Turning this screw closes a wire terminal. Its tip pushes on a fixed copper strap while a threaded steel cage climbs towards its head and clamps the wire.

Measured from the strap's face:
- the cage has an M5 x 0.8 thread through 3.05 mm of steel, starting 0.2 mm away;
- the cage must travel 8.05 mm towards the head;
- a housing wall 14.6 mm away has a 6.6 mm access hole, and the screw must stay captive behind it;
- the room behind that wall reaches 4.2 mm above the screw's axis and 4.9 mm below it.

The electrician uses a size 2 cross driver or a flat blade, at 2.8 N·m. The terminal sits indoors at −25 to +70 °C and may be retightened over many years. 300,000 are needed a year.

Travel sets the length: 0.2 + 3.05 + 8.05 = 11.3 mm, so a 12.2 mm shank leaves 0.9 mm between cage and head. The head is 8 mm across, too large for the 6.6 mm hole, and 2.2 mm high, which leaves 0.2 mm of end play.

At 2.8 N·m the clamping force is about 2.8 / (0.2 × 0.005) = 2,800 N. It runs as compression from the cage to the tip, so the head carries torque only. Torsion in the 4.0 mm thread core is 16 × 2,800 / (π × 4.0³), about 223 MPa. Boron steel hardened to 30 HRC has ample reserve.

At this number the blank is cold headed and the thread rolled, then hardened and zinc plated. The recess combines a cross with a 1 mm slot. Its centre goes 2.9 mm deep, 0.7 mm into the shank, where the metal is still full round. A 0.4 mm chamfer leads the tip into the cage.

The model, in CadQuery:

```python
"""Terminal screw."""

import cadquery as cq

SCREW_D = 5
SCREW_L = 12.2
HEAD_D = 8
HEAD_H = 2.2
CROSS_L, CROSS_W, CROSS_DEPTH, SLOT_DEPTH = 5, 1, 1.8, 1.2
CROSS_CORE = [(1.6, 0), (1.5, 1.8), (1.15, 2.5), (0, 2.9)]  # (radius, depth) for a size 2 bit, ISO 4757

screw = (
    cq.Workplane("XY")
    .circle(SCREW_D / 2)
    .extrude(SCREW_L)
    .faces("<Z")
    .edges()
    .chamfer(0.4)
    .faces(">Z")
    .workplane()
    .circle(HEAD_D / 2)
    .extrude(HEAD_H)
    .faces(">Z")
    .edges()
    .fillet(0.3)
)

screw = (
    screw.faces(">Z")
    .workplane()
    .rect(CROSS_L, CROSS_W)
    .cutBlind(-CROSS_DEPTH)
    .faces(">Z")
    .workplane()
    .rect(CROSS_W, CROSS_L)
    .cutBlind(-CROSS_DEPTH)
    .faces(">Z")
    .workplane()
    .rect(HEAD_D, CROSS_W)
    .cutBlind(-SLOT_DEPTH)
)

core = (
    cq.Workplane("XZ", origin=(0, 0, SCREW_L + HEAD_H))
    .polyline([(0, 0)] + [(radius, -depth) for radius, depth in CROSS_CORE])
    .close()
    .revolve(360, (0, 0), (0, 1))
)

result = screw.cut(core)
```
